Four columns carry the head of our delivery robot over its upper compartment. Design the column.

It stands between two flat aluminium decks, each 4 mm thick, whose facing sides are 260 mm apart. Measured from the body's axis (x to the side, y forward), the columns stand at (±196, 28) and (±180, -88). At each of these places both decks have a 6.6 mm hole for an M6 x 16 screw, driven from outside the pair. A column may fill 24 mm square, between the compartment's wall and the outer shell.

Loads: the head and its deck weigh about 80 N, and a palm may press with 300 N. Let one column bear all of it. A sideways push of 60 N on the head is shared by the four.

Dry, indoors, 4,000 a year.

The loads are small: 380 N down, and 60 / 4 = 15 N sideways. What matters is a square, repeatable length and a good thread at each end.

I saw the column to 260 mm from a 20 x 20 mm aluminium extrusion with 1.6 mm walls. Two webs hold a 10 mm core with a 5 mm port, which is the tapping size for M6. So each end is only tapped, 16 mm deep, with no drilling and no separate end plate. The M6 x 16 screw passes the 4 mm deck and engages by 12 mm, two diameters.

Taken as a cantilever, 15 N x 260 mm over the tube's section modulus of about 670 mm³ gives 6 MPa. A plain rod would do for strength, but the square tube puts its metal outside, where it stiffens the head against swaying.

The part in build123d (millimetres):

```python
"""Upper upright."""

from functools import cache
from build123d import *

BAND_MID = 690
DOOR_TOP = 952
END_THREAD = 16
DECK_T = 4
MID_DECK_Z = BAND_MID - DECK_T / 2
TOP_DECK_Z = DOOR_TOP
UPRIGHT_W, UPRIGHT_WALL, UPRIGHT_CORE, UPRIGHT_PORT = 20, 1.6, 10, 5
UP = (Align.CENTER, Align.CENTER, Align.MIN)
UPPER_UPRIGHT_L = TOP_DECK_Z - MID_DECK_Z - DECK_T


@cache
def upright_section():
    """20 x 20 extrusion: a square tube with a screw port on two webs."""
    with BuildSketch() as section:
        RectangleRounded(UPRIGHT_W, UPRIGHT_W, 2)
        RectangleRounded(UPRIGHT_W - 2 * UPRIGHT_WALL, UPRIGHT_W - 2 * UPRIGHT_WALL, 0.8, mode=Mode.SUBTRACT)
        Rectangle(UPRIGHT_W - UPRIGHT_WALL, 2.4)
        Circle(UPRIGHT_CORE / 2)
        Circle(UPRIGHT_PORT / 2, mode=Mode.SUBTRACT)
    return section.sketch


def upright(length):
    with BuildPart() as part:
        extrude(upright_section(), amount=length)
        with Locations((0, 0, 0), (0, 0, length - END_THREAD)):
            Cylinder(6 / 2, END_THREAD, align=UP, mode=Mode.SUBTRACT)  # M6
    return part.part


@cache
def make_upper_upright():
    return upright(UPPER_UPRIGHT_L)


result = make_upper_upright()
```
